Finger and thumb turn this screw behind a sextant to lock its arm. It runs in an M4 thread through a jaw 8 mm thick and, when tight, bears on a loose shoe whose end lies 6.3 mm inside the jaw's outer face; the instrument's handle begins 21.5 mm to one side of the screw's axis and 16.5 mm behind that face. Expect 0.5 N m by hand, thousands of half-turns and salt air, on 600 instruments a year.

It has to give a good finger grip close to a handle. I turn it in one piece from brass bar and knurl the knob last.

The knob is 12 mm across and 4 mm long. A 7 mm neck, 5 mm long, holds it 7 mm off the jaw so that fingertips get round it. Its rim stays 15 mm from the handle.

The M4 shank is 8.5 mm long, so when tight its shoulder still stands 2.2 mm off the jaw. Wear in shoe or thread can't make it bottom before it clamps. A 1.5 mm relief lets the thread run out and is the weakest section, 3.02 mm across. The 625 N from 0.5 N m gives 87 MPa there and the torque 92 MPa in shear, about 180 MPa combined, which half-hard brass bar carries.

CAD program (OpenSCAD, mm):

```openscad
// Clamp screw. z = 0 is its shoulder, 2.2 mm off the jaw's outer face when tight; the knob points up, away from the jaw.

$fn = 96;

CLAMP_L = 8.5;
CLAMP_KNOB = 12;
CLAMP_NECK = 5;
CLAMP_TOP = 9;
RELIEF = 1.5;
PITCH = 0.7; // ISO metric coarse
ROUND = 0.5; // knob's top edge

// male thread, from its relief at the shoulder to its chamfered tip
d = 4;
root = d - 1.4 * PITCH;
start = -max(2 * PITCH, RELIEF);

// the half section of the turned piece
module half_section() {
    polygon(concat(
        [[0, CLAMP_TOP]],
        [for (a = [90 : -3.75 : 0])
            [CLAMP_KNOB / 2 - ROUND + ROUND * cos(a), CLAMP_TOP - ROUND + ROUND * sin(a)]],
        [
            [CLAMP_KNOB / 2, CLAMP_NECK],
            [7 / 2, CLAMP_NECK],
            [7 / 2, 0],
            [root / 2, 0],
            [root / 2, start],
            [d / 2, start],
            [d / 2, -CLAMP_L + 0.7 * PITCH],
            [root / 2, -CLAMP_L],
            [0, -CLAMP_L]
        ]
    ));
}

rotate_extrude() half_section();
```
